On a vertical 30 mm shaft, this piece spaces a worm wheel from a bearing's inner ring (38 mm across), 23.1 mm away, and shares the wheel's 4 mm key, whose top lies 16.5 mm from the axis. It also drives a loose stop ring of 27.5 mm radius by its radial flag, 10 mm wide, which lies 7.3 to 9.3 mm from the wheel's face. Contact must come when the flag stands 14° from the key's centre line, on either side, with up to 25 N·m from a stalled motor. A fixed boss with a 39 mm bore surrounds the shaft from 3.5 mm upward; its circlip's lugs reach 28 mm radius, below the flag. Fixed sensors begin at 34.5 mm radius. Forty a year.

The drive has to pass outside the circlip yet inside the sensors, which leaves radii from 28 to 34.5 mm. The hub is therefore a 38 mm sleeve with a 3 mm flange below the fixed boss, and a raised rim between 28.5 and 33.8 mm.

It is turned from 6061 with the rim all round. Milling then leaves a backing sector of ±35° and, on top of it, the dog. The dog stands 6.8 to 9.8 mm from the wheel's face, so it covers the flag's full thickness.

Its two sides lie parallel to the rays at ±14°, 5 mm inside them. As the flag is 10 mm wide, they meet face to face instead of on an edge. At 31 mm radius, 25 N·m is 800 N; on 5.3 × 2 mm of contact that is 76 MPa, which 6061 stands.

The keyway reaches 16.8 mm from the axis, 0.3 above the key, and leaves 2.1 mm of sleeve at its corners.

The part in build123d (millimetres):

```python
"""Dog hub. Its dog takes the stop ring's flag along, face to face. The wheel's face lies at z = -21, and the key on +x."""

import math
from build123d import *

MAIN_BEARING, BEARING_Z = (30, 55, 13), (2, 82)  # 6006-2RS, 80 apart
PRELOAD = 0.1  # the lower bearing's inner ring lies this much above its outer ring, which preloads the pair
WHEEL_W = 10
WHEEL_Z = -26
KEY_W = 4
KEY_TOP = 16.8
STOP_RING_Z = -13.7
FLAG_W = 10
HUB_D, HUB_FLANGE_T, SECTOR_R, SECTOR_HALF, SECTOR_Z = 38, 3, (28.5, 33.8), 35, STOP_RING_Z - 0.5  # the sector runs round the circlip
DOG_HALF, VANE_T = 14, 3  # the dog meets the flag so many degrees before it is in line with it


def section(*corners):
    """Half section of a turned piece, from corners (diameter, z) or (diameter, z, chamfer)."""
    plain_corners, points = [Vector(c[0] / 2, c[1]) for c in corners], []
    for k, (corner, at) in enumerate(zip(corners, plain_corners)):
        beside = (plain_corners[k - 1], plain_corners[(k + 1) % len(corners)])
        points += [at + (other - at).normalized() * corner[2] for other in beside] if len(corner) > 2 else [at]
    return outline([(p.X, p.Y) for p in points], Plane.XZ)


def outline(corners, plane=Plane.XY):
    """Closed outline through corners (u, v) or (u, v, radius)."""
    turn = sum(a[0] * b[1] - a[1] * b[0] for a, b in zip(corners, [*corners[1:], corners[0]]))
    with BuildSketch(plane) as sketch:
        Polygon(*[c[:2] for c in (corners if turn > 0 else corners[::-1])], align=None)
        for u, v, radius in [c for c in corners if len(c) > 2]:
            fillet(sketch.vertices().sort_by_distance((u, v, 0))[0], radius)
    return sketch.sketch


def polar(radius, angle):
    return radius * math.cos(math.radians(angle)), radius * math.sin(math.radians(angle))


HUB_BORE, HUB_Z0, HUB_Z1 = MAIN_BEARING[0] + 0.02, WHEEL_Z + WHEEL_W / 2, BEARING_Z[0] + PRELOAD
HUB_FLANGE_Z, HUB_RIM_Z = HUB_Z0 + HUB_FLANGE_T, SECTOR_Z + VANE_T


def hub_blank(rim):
    """The turned outline of a hub whose rim reaches out to this radius."""
    flange = 2 * SECTOR_R[1]
    lip = [(flange, SECTOR_Z), (2 * rim, SECTOR_Z)] if rim > SECTOR_R[1] else []
    return section((HUB_BORE, HUB_Z0, 0.5), (flange, HUB_Z0), *lip, (2 * rim, HUB_RIM_Z), (HUB_D, HUB_RIM_Z), (HUB_D, HUB_Z1, 0.5), (HUB_BORE, HUB_Z1, 0.5))


def sector(rim, half=SECTOR_HALF, inset=0):
    """A part of the hub's rim, about +x; its ends lie the inset within the rays at +-half."""
    with BuildSketch() as sketch:
        Circle(rim)
        Circle(SECTOR_R[0], mode=Mode.SUBTRACT)
        with Locations((inset / math.sin(math.radians(half)), 0)):
            add(outline([(0, 0), polar(2 * rim, -half), polar(2 * rim, half)]), mode=Mode.INTERSECT)
    return sketch.sketch


def keyway():
    Box(KEY_TOP, KEY_W, 100, align=(Align.MIN, Align.CENTER, Align.CENTER), mode=Mode.SUBTRACT)


rim = SECTOR_R[1]
upper = sector(SECTOR_R[1] + 1, DOG_HALF, FLAG_W / 2)

with BuildPart() as hub:
    revolve(hub_blank(rim), Axis.Z)
    for kept, z in ((sector(rim + 1), HUB_FLANGE_Z), (upper, SECTOR_Z)):
        with BuildSketch(Plane.XY.offset(z)):
            Circle(rim + 2)
            Circle(HUB_D / 2, mode=Mode.SUBTRACT)
            add(kept, mode=Mode.SUBTRACT)
        extrude(amount=HUB_RIM_Z - z, mode=Mode.SUBTRACT)
    keyway()

result = hub.part
```
